- Gives a 22 kg sewer crawler its grip on wet, slimy concrete and clay pipe.
- The axle runs 76 mm above the floor.
- Rim: a 97 mm barrel, 40 mm long between two 105 mm flanges, one of which unscrews. Eight flutes, 2 mm deep with a 6 mm radius, run along the barrel.
- The outer flange is 3 mm thick and the tyre may not stand out beyond it. Inboard there are about 30 mm free.
- Load: 110 N when two wheels carry the crawler; 10.5 N m of drive torque at the peak. The wheels scrub sideways in turns.
- The pipe is round, so the outer shoulder does most of the work.
- -20 to +50 °C.
- Annual need: 800.

Grip and wear count most, so I choose natural rubber of 65 Shore A, compression moulded. It swells in oil, which I accept for its grip; the tyre can be replaced. It is solid, 27.5 mm thick on the barrel, so nothing can puncture.

The diameter is 152 mm at the middle and 149 at the shoulders. That crown is also the mould's draft, about 3.7° each way. The width is 46 mm, flush with the outer flange.

Twenty-six grooves run in from each shoulder, 4 mm deep there and 5.5 at the middle. They widen toward the edge, where a round pipe presses hardest, so slime is squeezed outward. The two rows alternate and pass the middle by 4 mm, so no plain band is left.

Eight ribs fill the rim's flutes and take the torque: 10.5 / 0.0485 / 8 = 27 N each. The bore is 0.6 mm under the barrel and the bead 0.6 mm wider than its seat, so the tyre is gripped all round.

CAD program (FreeCAD, mm):

```python
"""Large tyre."""

import math
import FreeCAD as App
import Part
from FreeCAD import Vector

LARGE = dict(d=152, w=46, face=105, barrel=97, lugs=26, tread=5.5)
RIM_FLANGE = 3
FLUTES, FLUTE_D, FLUTE_DEPTH = 8, 12, 2  # key the tyre to the rim
CARCASS_R = 65  # the tread rings sit on the carcass here
O, Z = Vector(0, 0, 0), Vector(0, 0, 1)


def turned(wire, start):
    """Revolves a half section in the XZ plane about z, with its seam at the angle start."""
    return Part.Face(wire).revolve(O, Z, 360).rotated(O, Z, start)


def tread_ring(size, side, start):
    """One half of the tread, from the middle to a shoulder."""
    half, radius = size["w"] / 2, 4
    shoulder = size["d"] / 2 - 1.5
    lean = math.atan2(1.5, half)  # the crown is the mould's draft
    middle_x = shoulder - radius / math.tan((math.pi / 2 + lean) / 2)

    def on_arc(angle):
        return Vector(middle_x + radius * math.cos(angle), 0, side * (half - radius + radius * math.sin(angle)))

    inner, top = Vector(CARCASS_R, 0, 0), Vector(CARCASS_R, 0, side * half)
    crown = Vector(size["d"] / 2, 0, 0)
    arc_start, arc_end = on_arc(math.pi / 2), on_arc(lean)
    wire = Part.Wire([
        Part.LineSegment(inner, top).toShape(),
        Part.LineSegment(top, arc_start).toShape(),
        Part.Arc(arc_start, on_arc((math.pi / 2 + lean) / 2), arc_end).toShape(),
        Part.LineSegment(arc_end, crown).toShape(),
        Part.LineSegment(crown, inner).toShape(),
    ])
    return turned(wire, start)


def flutes(size, bead):
    x = (size["barrel"] + FLUTE_D - 2 * FLUTE_DEPTH) / 2
    one = Part.makeCylinder((FLUTE_D + 0.6) / 2, 2 * bead, Vector(x, 0, -bead))
    return [one.rotated(O, Z, 180 / FLUTES + 360 * k / FLUTES) for k in range(FLUTES)]


def tyre_blank(size):
    """The tyre without its grooves; z = 0 is its middle. Bore, ribs and beads are drawn a little into rim and ring."""
    half, bead = size["w"] / 2, size["w"] / 2 - RIM_FLANGE + 0.3
    bore, face = (size["barrel"] - 0.6) / 2, (size["face"] + 0.4) / 2
    section = [(bore, bead), (face, bead), (face, half), (CARCASS_R, half)]
    section += [(x, -z) for x, z in reversed(section)]
    points = [Vector(x, 0, z) for x, z in section]
    carcass = turned(Part.makePolygon(points + points[:1]), 180 / FLUTES)
    # each ring's seam lies in one of the grooves of its own side
    rings = [tread_ring(size, 1, 180 / size["lugs"]), tread_ring(size, -1, 0)]
    return carcass.multiFuse(rings + flutes(size, bead)).removeSplitter()


def tyre_grooves(size, side):
    """The grooves that run in from one shoulder, past the middle; those of the two sides alternate."""
    half, pitch = size["w"] / 2, math.pi * size["d"] / size["lugs"]
    section = [(0.13 * pitch, -4 * side), (0.15 * pitch, 7 * side), (0.22 * pitch, 10 * side), (0.25 * pitch, (half + 1) * side)]
    section += [(-y, z) for y, z in reversed(section)]
    points = [Vector(size["d"] / 2 - size["tread"], y, z) for y, z in section]
    one = Part.Face(Part.makePolygon(points + points[:1])).extrude(Vector(size["tread"] + 1, 0, 0))
    return [one.rotated(O, Z, 360 * (k + (side > 0) / 2) / size["lugs"]) for k in range(size["lugs"])]


size = LARGE

result = tyre_blank(size).cut(tyre_grooves(size, 1) + tyre_grooves(size, -1))
Part.show(result)
```
